Twelve solenoids are clamped along a vertical square rail, so that each can be slid to its place. Every solenoid's foot lies on the rail's left face, and the piece wanted here closes the clamp on the right face.

Measure from the middle of the solenoid's foot:

- four M3 studs pass beside the rail, at ±16.65 mm along it and ±14.7 mm across it;
- the rail is 25.4 mm wide with corners of 5 mm radius, and its sides lie 12.2 mm and 13.2 mm from the middle;
- the nuts have flanges 8 mm across, and each stud pulls with up to 500 N;
- the closest neighbours along the rail are 43.6 mm apart, and they carry the same clamp.

The clamps are on view, get touched, and stay unpainted. Twelve are needed a year.

The plate bridges the rail and hands the pull of four studs on to it. A flat rectangle is enough: 304, laser-cut and tumbled, so that no sharp edge is left for fingers.

Along the rail it measures 42 mm, which leaves 1.6 mm to the nearest neighbour. Across it measures 38 mm. From each hole's centre to the edge there are at least 4.3 mm, so the nut's 8 mm flange has its full seat.

The thickness follows from bending where the rail's flat face ends and its round corner begins. On the wider side two studs pull 7.5 mm outside that line: 2 × 500 N × 7.5 mm / (42 × 3.04² / 6) = 116 MPa. At 3.04 mm the plate stays flat and can be loosened and moved again. The holes are 3.4 mm, free on M3 studs, and the corners have a 2 mm radius.

CAD program (FreeCAD, mm):

```python
"""Counterplate."""

import FreeCAD as App
import Part
from FreeCAD import Vector

T_SHEET = 3.04
CLEAR = {3: 3.4, 4: 4.5, 5: 5.5, 6: 6.6, 8: 9, 12: 13}
FOOT_HOLES = (33.3, 29.4)
COUNTERPLATE = (42, 38)
SIDES = (-1, 1)


def foot_holes():
    """The solenoid foot's four holes about its middle: across and along the solenoid."""
    return [(a * FOOT_HOLES[0] / 2, b * FOOT_HOLES[1] / 2) for a in SIDES for b in SIDES]


width, depth = COUNTERPLATE
plate = Part.makeBox(width, depth, T_SHEET, Vector(-width / 2, -depth / 2, 0))
corners = [e for e in plate.Edges if e.BoundBox.ZLength > T_SHEET / 2]
plate = plate.makeFillet(2, corners)

holes = [Part.makeCylinder(CLEAR[3] / 2, T_SHEET + 2, Vector(x, y, -1)) for x, y in foot_holes()]
plate = plate.cut(holes)

result = plate
Part.show(result)
```
